Two vertical rods guide the sliding body of a line robot. This part joins their lower ends and stops the body. The datum is midway between the rods, in the plane where the body lands; y runs to the rear.

- Rods: 10 mm, at x = ±115, y = 0, ending 21 below the plane, each with an M5 thread in its end. They must be held without play.
- Body: a flat sill lands on the plane from y = -8 to 15. It is slotted for |x| under 15 behind y = 0.
- Equipment under the body hangs 25 below the plane, in front of y = -12 and within |x| = 90.
- Bellows: an elastic 18 mm cuff, 6 long, at x = 0, y = 15; it must drain downward.
- Sensor target: a 6 mm steel pin at x = 22, y = 20, standing 28 above the plane.
- Two tie points for a lanyard.
- Load: 940 N downward if the lift stalls on the stop, the body's weight included.
- Ice and rain; 150 a year.

The rods need two parallel sockets, so I mill the foot from one 6061-T6 plate and bore both in one set-up. Each boss is 22 across and 31 deep, with a 10.03 socket 21 deep. An M5 screw from below pulls the rod in, and two M4 pinch screws from the side take out the play.

A 12 mm thick arm joins the bosses behind the rods, clear of what hangs under the body. In the middle it widens forward into a pad that meets the sill on both sides of its slot.

A stall puts 470 N on each side. At x = 28, where the arm narrows to 13 wide, the bending is 470 × 87 mm = 41 N·m, or 131 MPa. The rods stand 28.5 in front of the arm's middle, and that twist raises the stress to about 143 MPa, roughly half of the alloy's yield.

The bellows' cuff is squeezed into a 17.5 mm hole that goes right through, so water drains. The target pin is pressed into a reamed hole. Ribs 20 deep tie the bosses to the arm, and a 5 mm hole in each is a lanyard eye.

CAD program (FreeCAD, mm):

```python
"""Foot. Ties the rods together and holds the lower bellows, which drains through it; its pad is the body's lower stop.

The body lands on z = 0. Here y counts from 41 in front of the rods, so the brief's y = 0 is y = 41.
"""

import math

import FreeCAD as App
import Part
from FreeCAD import Vector

LEAD = 0.5  # lead-in chamfer of seats and pilots
TIGHT = 0.02
CLEAR = {2: 2.4, 3: 3.4, 4: 4.5, 5: 5.5, 6: 6.6}  # ISO 273, medium
SINK = {3: (6, 3.3), 4: (7.5, 4.3), 5: (9, 5.3)}  # counterbores for ISO 4762 heads
ROOM_R = 5
ROD_X, ROD_Y, ROD_D = 115, 41, 10
ROD_FOOT = 21
SCREW_Y = 56
BELLOWS_CUFF = (18, 6)
BELLOWS_GRIP = 0.5
FOOT_T, FOOT_ARM_Y = 12, (63, 76)
FOOT_BOSS_D, FOOT_BOSS_H, FOOT_LOBE_D, FOOT_EYE_Y = 22, 31, 20, 58
FOOT_PAD, FOOT_SHOULDER, FOOT_EDGE, FOOT_RIB, FOOT_GRUB_Z = (24, 44), (28, 55), 2, (64, 20), (-7, -16)
FLAG_AT = (22, 61)
FLAG_D = 6
UP = Vector(0, 0, 1)
DOWN = Vector(0, 0, -1)
SIDES = (1, -1)


def drill(shape, groups):
    for name, spots, way, d, depth, kind, lead in groups:
        for spot in spots:
            shape = shape.cut(Part.makeCylinder(d / 2, depth, Vector(*spot), way))
            if lead:
                shape = shape.cut(Part.makeCone(d / 2 + lead, d / 2, lead, Vector(*spot), way))
    return shape


def counterbored(name, spots, way, m, depth):
    return [(name, spots, way, CLEAR[m], depth, "drilled", 0), (name + " heads", spots, way, SINK[m][0], SINK[m][1], "flat", 0)]


def outline(points):
    """A polygon through (x, y) or (x, y, corner radius)."""
    corners = [Vector(p[0], p[1], 0) for p in points]
    bends = []  # start, middle and end of each corner's arc, or the sharp corner alone
    for i, p in enumerate(points):
        corner = corners[i]
        if len(p) == 2:
            bends.append([corner])
            continue
        radius = p[2]
        before = (corners[i - 1] - corner).normalize()
        after = (corners[(i + 1) % len(corners)] - corner).normalize()
        half = before.getAngle(after) / 2
        reach = radius / math.tan(half)
        middle = corner + (before + after).normalize() * (radius / math.sin(half) - radius)
        bends.append([corner + before * reach, middle, corner + after * reach])
    edges = []
    for i, bend in enumerate(bends):
        edges.append(Part.LineSegment(bends[i - 1][-1], bend[0]).toShape())
        if len(bend) == 3:
            edges.append(Part.Arc(*bend).toShape())
    return Part.Face(Part.Wire(edges))


def mirrored(points):
    """The right half of an outline, from the bottom up, completed by its left half."""
    return points + [(-p[0], *p[1:]) for p in reversed(points)]


# name, spots, way, diameter, depth, kind, lead
FOOT_HOLES = [
    ("rod sockets", [(s * ROD_X, ROD_Y, 0) for s in SIDES], DOWN, ROD_D + 0.03, ROD_FOOT, "bored", LEAD),
    ("bellows seat", [(0, SCREW_Y, 0)], DOWN, BELLOWS_CUFF[0] - BELLOWS_GRIP, FOOT_T, "flat", LEAD),
    ("flag", [(*FLAG_AT, 0)], DOWN, FLAG_D - TIGHT, FOOT_T, "reamed", 0.3),
    *[("pinch screws", [(s * (ROD_X + FOOT_BOSS_D / 2 + LEAD), ROD_Y, z) for z in FOOT_GRUB_Z], Vector(-s, 0, 0), 4, (FOOT_BOSS_D - ROD_D) / 2 + 2 * LEAD, "tapped", 0) for s in SIDES],
    ("lanyard eyes", [(s * ROD_X, FOOT_EYE_Y, 0) for s in SIDES], DOWN, 5, FOOT_RIB[1], "drilled", 0),
    *counterbored("rod screws", [(s * ROD_X, ROD_Y, -FOOT_BOSS_H) for s in SIDES], UP, 5, FOOT_BOSS_H - ROD_FOOT),
]

lobe, front, back = FOOT_LOBE_D / 2, *FOOT_ARM_Y
foot = outline(mirrored([
    (FOOT_PAD[0] / 2, FOOT_PAD[1], 3),
    (*FOOT_SHOULDER, 2),
    (FOOT_SHOULDER[0], front, 3.5),
    (ROD_X - lobe, front, ROOM_R + 2),
    (ROD_X - lobe, ROD_Y),
    (ROD_X + lobe, ROD_Y),
    (ROD_X + lobe, back, lobe),
])).extrude(DOWN * FOOT_T)
bosses = [Part.makeCylinder(FOOT_BOSS_D / 2, FOOT_BOSS_H, Vector(s * ROD_X, ROD_Y, -FOOT_BOSS_H)) for s in SIDES]
foot = foot.multiFuse(bosses).removeSplitter()
foot = foot.makeChamfer(FOOT_EDGE, [e for e in foot.Edges if e.CenterOfMass.z < -FOOT_BOSS_H + 0.01])
ribs = []
for s in SIDES:
    rib = outline([
        (s * ROD_X - lobe, ROD_Y),
        (s * ROD_X + lobe, ROD_Y),
        (s * ROD_X + lobe, FOOT_RIB[0], 4),
        (s * ROD_X - lobe, FOOT_RIB[0], 4),
    ])
    ribs.append(rib.extrude(DOWN * FOOT_RIB[1]))
foot = foot.multiFuse(ribs).removeSplitter()
foot = drill(foot, FOOT_HOLES).removeSplitter()

result = foot
Part.show(result)
```
